Each free roller of a mecanum wheel turns on two ball bearings of 6 mm bore and 5 mm width, whose outer faces are 80 mm apart. A pin carries them between two aluminium plates with reamed 6 mm holes. From the pin's middle, the plates' inner faces lie at 40.15 mm and their outer seats at 52 mm on each side. An M4 button-head screw at each end keeps the pin in, but must not draw the plates together, or the roller would jam. The floor presses with up to 270 N, at times right over one bearing. Technicians push the pin out to change a roller. 1,920 are needed a year, for dry indoor use.

With 1,920 a year the pin should be as plain as possible: one diameter, no shoulder, no head. It is cut from free-cutting steel bar, faced, chamfered and tapped at both ends, then ground without centres, which gives the fit in a single pass over the whole length. Blackening finishes it.

At 5.98 mm it slides through plates and bearings by hand with 0.02 mm of play. It is 104.3 mm long, 0.15 mm proud of each outer seat, so the screws clamp against the pin and leave the plates where they are.

The threads are 12 mm deep and so end at the plates' inner faces. There the load over one bearing has a lever of 2.65 mm: 270 × 2.65 / 16.8 = 43 MPa in the tapped section, low for this steel without hardening.

The part in FreeCAD (millimetres):

```python
"""Roller axle. A plain pin, pushed through both plates and the roller's bearings."""

import FreeCAD as App
import Part
from FreeCAD import Vector

PIN_D, PIN_PLAY, PIN_PROUD, PIN_THREAD = 6, 0.02, 0.15, 12  # the axle stands proud of both plates, so that its screws do not draw them together
SPOT_AT = 52
PITCH = {2.5: 0.45, 3: 0.5, 4: 0.7, 6: 1}
FLIP = App.Placement(Vector(0, 0, 0), App.Rotation(Vector(1, 0, 0), 180))


def turned(*profile):
    """The solid of an outline of (diameter, z) about the z axis."""
    points = [Vector(d / 2, 0, z) for d, z in profile]
    face = Part.Face(Part.makePolygon(points + points[:1]))
    return face.revolve(Vector(0, 0, 0), Vector(0, 0, 1), 360)


def tapped(d, depth):
    """A blind tapped hole down from z = 0, drilled three pitches deeper."""
    core, floor = d - PITCH[d], -depth - 3 * PITCH[d]
    return turned((0, 0), (d, 0), (d, -depth), (core, -depth), (core, floor), (0, floor - 0.3 * core))


PIN_END = SPOT_AT + PIN_PROUD


def axle_end():
    d = PIN_D - PIN_PLAY
    return [(d - 0.6, PIN_END), (d, PIN_END - 0.3)]


axle = turned((0, PIN_END), *axle_end(), *[(d, -z) for d, z in axle_end()[::-1]], (0, -PIN_END))
hole = tapped(4, PIN_THREAD).translated(Vector(0, 0, PIN_END))
axle = axle.cut([hole, hole.transformed(FLIP.toMatrix())])

result = axle
Part.show(result)
```
